- Connects a robot joint's output to the next link and lets the cables through.
- Datum: the parting plane at 0, plus into the joint.
- Link's port: bore Ø80 from −0.5 to a shoulder at −12.5. Eight M4 countersunk screws enter radially at −6.5, the first at 22.5°, and a Ø3 pin stands at −9.5, angle 0°.
- Output bearing: inner ring bore 40, front face at +6.5.
- Hub plate behind it: face at +8.7, eight M4 threads on Ø33, the first at 0°, and a Ø2 dowel at radius 7, 0°.
- A rubber lip seal, for a Ø50 shaft, runs from +2.5 to +6.5.
- A rubber cable bush needs a Ø10 bore.
- Peak torque 56 N m; tilting moment about as much.
- Bearing widths vary by 0.12 mm.
- Needed: 6,000 a year.

Two diameters have to meet in one piece: Ø80 at the link and Ø40 at the bearing. I turn it from 7075-T6, whose strong threads suit the radial screws, and hard anodise it because the seal's lip rubs on the Ø50 neck.

The spigot is Ø79.96 with a wall of about 7 mm, which gives the M4 screws some 6 mm of thread. At 56 N m each carries 56 / 0.04 / 8 = 175 N. A slot 3.1 wide and 5 deep drops over the port's pin and sets the angle.

A 3.6 mm disc joins spigot and neck. The neck's face bears on the inner ring, and a Ø39.98 pilot enters it by 2 mm. The pilot ends at 8.5, so 0.2 mm stays open to the hub plate. The eight axial screws therefore clamp the bearing ring even at its narrowest. Their friction bears 8 × 4,500 × 0.15 × 0.0225 = 121 N m.

CAD program (FreeCAD, mm):

```python
"""Large output flange."""

import math
import FreeCAD as App
import Part
from FreeCAD import Vector

GAP = 0.5  # each link stands back so far from the plane in which two links part
SLIP = 0.04
LOCATE = 0.02
TUBE_D = 10
HUB_PILOT, SCREW_FLOOR = 2, 2
KEY_HOLE = 2.1
HUB_KEY_AT = 7
SLOT_W = 3.1
SLOT_DEEP = 5
CLEARANCE = {2: 2.4, 2.5: 2.9, 3: 3.4, 4: 4.5, 5: 5.5, 6: 6.6}
CAP_HEAD = {2: (3.8, 1.5), 2.5: (4.5, 2), 3: (5.5, 2.5), 4: (7, 3), 5: (8.5, 4), 6: (10, 5)}  # ISO 4762: head, key; in the joints grade 12.9, with thread locker

bore = 80  # port bore and output spigot
spigot = (12, 7, 3.6)  # its length, wall and disc
radial = (4, 10, 8, 6.5)  # screws through the port: thread, length, number, distance from the gap
clamp = (6, 80, 4, 16)  # ring before the output bearing: thickness, bolt circle, thread, screw length
roller = (40, 65, 10, 52.5)  # crossed roller bearing: bore, outside, width, rollers' circle
seal = (50, 58)  # output seal: shaft, outside
cup = (21.3, 32, 3, 16, 24, 8, 5, 12)  # flexspline: length below the circular spline, boss diameter, boss thickness, bore, bolt circle, screws, their thread and length
output = (33, 4, 16)  # the output flange's screws, between the flexspline's: bolt circle, thread, length

floor = GAP + spigot[0]
z_roller = GAP + clamp[0]


def half_outline(outside, inside):
    """(r, z) round half a section, from two lists of (diameter, z) or (diameter, z, chamfer) that both run up the axis."""
    corners, points = [(p[0] / 2, p[1], p[2] if len(p) > 2 else 0) for p in [*outside, *inside[::-1]]], []
    for k, (r, z, cut) in enumerate(corners):
        for other in (corners[k - 1], corners[(k + 1) % len(corners)])[: 2 if cut else 1]:
            share = cut and cut / math.dist((r, z), other[:2])
            points.append((r + (other[0] - r) * share, z + (other[1] - z) * share))
    return points


def half_section(outside, inside):
    points = [Vector(r, 0, z) for r, z in half_outline(outside, inside)]
    return Part.Face(Part.makePolygon(points + points[:1]))


def polar(r, angle):
    return r * math.cos(math.radians(angle)), r * math.sin(math.radians(angle))


def spaced(count, first=None):
    return [(180 / count if first is None else first) + 360 * k / count for k in range(count)]


def make_output_flange():
    """Its spigot enters the next link's port; its screws clamp the crossed roller bearing's inner ring on the hub plate."""
    pcd, m, _ = output
    spigot_d, hollow, disc = bore - SLIP, bore - 2 * spigot[1], -GAP - spigot[2]
    pilot, end, heads = roller[0] - LOCATE, z_roller + HUB_PILOT, pcd + CAP_HEAD[m][0] + 1.5

    section = half_section(
        [(spigot_d, -floor, 0.5), (spigot_d, -GAP, 0.3), (seal[0], -GAP), (seal[0], z_roller, 0.3), (pilot, z_roller), (pilot, end, 0.3)],
        [(hollow, -floor, 0.5), (hollow, disc), (heads, disc), (heads, -SCREW_FLOOR), (TUBE_D, -SCREW_FLOOR, 0.3), (TUBE_D, end, 0.4)])
    piece = section.revolve(Vector(0, 0, 0), Vector(0, 0, 1), 360)

    z0, length = -SCREW_FLOOR - 1, end + SCREW_FLOOR + 2
    holes = [Part.makeCylinder(CLEARANCE[m] / 2, length, Vector(*polar(pcd / 2, a), z0)) for a in spaced(cup[5], 0)]
    holes.append(Part.makeCylinder(KEY_HOLE / 2, length, Vector(HUB_KEY_AT, 0, z0)))

    # the port's screws, through the spigot's wall
    depth = spigot[1] + 0.3
    for a in spaced(radial[2]):
        start = Vector(*polar(bore / 2 - depth, a), -radial[3])
        holes.append(Part.makeCylinder(radial[0] / 2, depth + 0.6, start, Vector(*polar(1, a), 0)))

    # the slot for a port's pin crosses the wall, in the spigot's end face
    slot = Part.makeBox(2 * SLOT_DEEP, SLOT_W, 2 * SLOT_DEEP,
                        Vector((bore - spigot[1]) / 2 - SLOT_DEEP, -SLOT_W / 2, -floor - SLOT_DEEP))
    return piece.cut(holes + [slot])


result = make_output_flange()
Part.show(result)
```
